Rented quadcopters land on gravel, and the arm ends suffer. We need a shoe for each arm end that is also the aircraft's foot. Measure from the motor axis, outward along the arm, and from the arm's underside.

- The arm's end is a flat pad 6 mm thick: 21 mm wide at 1 mm out, 22.9 mm at 6 mm out, then narrowing to a rounded tip at 21.4 mm. A 7.5 mm hole lies on the axis, and a diamond-shaped window, 9 mm wide, goes through the pad from 7.5 to 17.7 mm out.
- The motor, 28 mm across, stands on top. Its four screw heads below are 5.7 mm wide and 1.65 mm high, at 45° to the arm, 8 to 9.5 mm from the axis.
- The ground must lie 6 to 8 mm below the arm.
- Fits and comes off by hand, motor in place; must not fall off or rattle.
- Standing load 3.5 N a foot, plus landing knocks.
- 2,000 a year, from printers that feed rigid plastics only.

It slides on from the tip and snaps. In PETG, printed on its foot, the springing walls and tongue bend along the layers.

Walls of 1.3 mm wrap the pad with 0.2 mm of play at the tip and none at the mouth. To pass its widest place each opens about 1 mm over 14 mm of length: 1.5 × 1.3 × 0.95 / 14² = 0.9% strain.

A tongue 5 mm wide runs inward under the pad, between the screw heads, with 0.3 mm to spare on each side. Its barb, 0.8 mm high and ramped, springs into the centre hole. Pulling the tongue down frees the guard.

The cap over the pad begins 15 mm out, clear of the motor's 14 mm radius. A lead-in helps it on, and two ribs beneath press the floor against the arm, so nothing rattles.

The foot reaches 7 mm below the arm, with a 45° sole. It begins 11.5 mm out, which leaves the screws and the tongue's free end open from below.

CAD program (build123d, mm):

```python
"""Tip guard. A shoe over the arm's tip, and the foot that the aircraft stands on. All four motor screws pass beside it and seat on the arm.

The origin is on the motor's axis at floor level, 7 below the arm's underside; x points outward along the arm, z up."""

from build123d import *

BASE_T = 3
ARM_T = 6
GRIP = 0.05
Z_BASE = 4  # the four feet hold the belly and its screw heads off the floor
Z_ARM = Z_BASE + BASE_T
Z_CLAMP = Z_ARM + ARM_T
MOTOR_BORE = 7.5
PAD_CORNERS = [(-19.5, 5, 25), (-8, 11.2, 4), (-1.5, 10, 8), (7, 11.8, 5), (24, 0, 3.5)]
GUARD_WALL, GUARD_PLAY, GUARD_CAP, GUARD_EDGE, GUARD_WALL_Z = 1.3, 0.2, 1.4, 0.8, (5.2, 12.4)
GUARD_START, GUARD_MOUTH_W, GUARD_FOOT_START, GUARD_CAP_START = 1, 20.6, 11.5, 15
GUARD_FOOT_Z, GUARD_FOOT_MARGIN = (2.6, 4.4), 0.9  # lower and upper edge of the foot's rim
GUARD_SOLE_TAPER = 45  # from the foot's rim down to the floor
GUARD_TONGUE_W, GUARD_TONGUE_T, GUARD_BARB_H, GUARD_BARB_RAMP = 5, (0.9, 1.6), 0.8, 1.4  # the tongue's thickness at its tip and root
GUARD_LEAD_IN, GUARD_LEAD_L, GUARD_RIB_Y, GUARD_RIB_W, GUARD_RIB_L = 0.7, 1.2, 3, 0.9, 4


def outline(corners):
    """A polygon whose corners (x, y, radius) are rounded."""
    points = [c[:2] for c in corners]
    if sum(a[0] * b[1] - a[1] * b[0] for a, b in zip(points, points[1:] + points[:1])) < 0:
        points.reverse()
    with BuildSketch() as shape:
        Polygon(*points, align=None)
        for x, y, *radius in corners:
            if any(radius):
                fillet(shape.vertices().sort_by_distance((x, y, 0))[0], *radius)
    return shape.sketch


def mirrored(corners):
    return [(-x, *rest) for x, *rest in corners]


def symmetric(half):
    """The whole outline from its right half."""
    return outline(half + mirrored([c for c in reversed(half) if c[0]]))


def rim(part, *ends):
    """The outer edges of the lower (0) and upper (-1) face."""
    return [edge for end in ends for edge in part.faces().sort_by(Axis.Z)[end].outer_wire().edges()]


def guard_outline(margin):
    """The outer half of the motor pad, grown by a margin."""
    with BuildSketch() as plan:
        half = [(GUARD_START, GUARD_MOUTH_W / 2, 0), PAD_CORNERS[-2]]
        add(outline([(u, -v, r) for u, v, r in half] + [PAD_CORNERS[-1]] + half[::-1]))
        offset(amount=margin)
    return plan.sketch


(low, high), (foot_low, foot_high), (thin, thick) = GUARD_WALL_Z, GUARD_FOOT_Z, GUARD_TONGUE_T
over, reach = Z_CLAMP + GUARD_PLAY, 2 * PAD_CORNERS[-1][0]
cap, barb, lead_end = over + GUARD_CAP, Z_ARM + GUARD_BARB_H, GUARD_CAP_START + GUARD_LEAD_L
with BuildPart() as guard:
    with BuildSketch(Plane.XY.offset(low)):
        add(guard_outline(GUARD_PLAY + GUARD_WALL))
    extrude(amount=cap - low)
    fillet(rim(guard, -1), GUARD_EDGE)
    with BuildSketch(Plane.XZ):
        add(outline([(GUARD_START, low), (reach, low), (reach, cap), (GUARD_CAP_START, cap), (GUARD_CAP_START, high), (GUARD_START, high)]))
    extrude(amount=reach, both=True, mode=Mode.INTERSECT)
    # Room for the arm; inboard of the cap the floor is open, so that the walls spring past the pad's widest place
    with BuildPart(mode=Mode.SUBTRACT):
        with BuildSketch():
            add(guard_outline(GUARD_PLAY))
        extrude(amount=cap)
        with BuildSketch(Plane.XZ):
            add(outline([(0, 0), (GUARD_CAP_START, 0), (GUARD_CAP_START, Z_ARM), (reach, Z_ARM), (reach, over), (lead_end, over), (GUARD_CAP_START, over + GUARD_LEAD_IN), (0, cap)]))
        extrude(amount=reach, both=True, mode=Mode.INTERSECT)
    # Two ramped ribs under the cap press the floor up against the arm
    with BuildSketch(*[Plane.XZ.offset(side * GUARD_RIB_Y) for side in (1, -1)]):
        add(outline([(GUARD_CAP_START, over + GUARD_LEAD_IN), (lead_end + GUARD_PLAY, Z_CLAMP - GRIP), (GUARD_CAP_START + GUARD_RIB_L, Z_CLAMP - GRIP), (GUARD_CAP_START + GUARD_RIB_L, over + GUARD_LEAD_IN)]))
    extrude(amount=GUARD_RIB_W / 2, both=True)
    # Foot, parted from the walls by a slit
    with BuildSketch(Plane.XY.offset(foot_low)) as foot:
        add(guard_outline(GUARD_FOOT_MARGIN))
        split(bisect_by=Plane.YZ.offset(GUARD_FOOT_START))
    extrude(amount=low - foot_low)
    extrude(foot.sketch, -foot_low, taper=GUARD_SOLE_TAPER)
    with Locations((GUARD_CAP_START, 0, foot_high)):
        Box(GUARD_CAP_START, reach, low - foot_high, align=(Align.MAX, Align.CENTER, Align.MIN), mode=Mode.SUBTRACT)
    # A tapered tongue between the motor screws' heads; its barb, ramped in front and at both sides, springs into the pad's centre hole
    with BuildPart():
        with BuildSketch(Plane.XY.offset(Z_ARM)):
            Circle(MOTOR_BORE / 2 - GUARD_PLAY)
        extrude(amount=GUARD_BARB_H)
        with BuildSketch(Plane.YZ):
            add(symmetric([(GUARD_TONGUE_W / 2, Z_ARM), (GUARD_TONGUE_W / 2 - GUARD_BARB_H, barb)]))
        extrude(amount=reach, mode=Mode.INTERSECT)
        with BuildSketch(Plane.XZ):
            add(outline([(GUARD_START, Z_ARM), (GUARD_START + GUARD_BARB_RAMP, barb), (reach, barb), (reach, Z_ARM)]))
        extrude(amount=reach, both=True, mode=Mode.INTERSECT)
        with BuildSketch(Plane.XZ):
            add(outline([(GUARD_START, Z_ARM), (GUARD_START, Z_ARM - thin), (GUARD_CAP_START, Z_ARM - thick), (GUARD_CAP_START, Z_ARM)]))
        extrude(amount=GUARD_TONGUE_W / 2, both=True)

result = guard.part
```
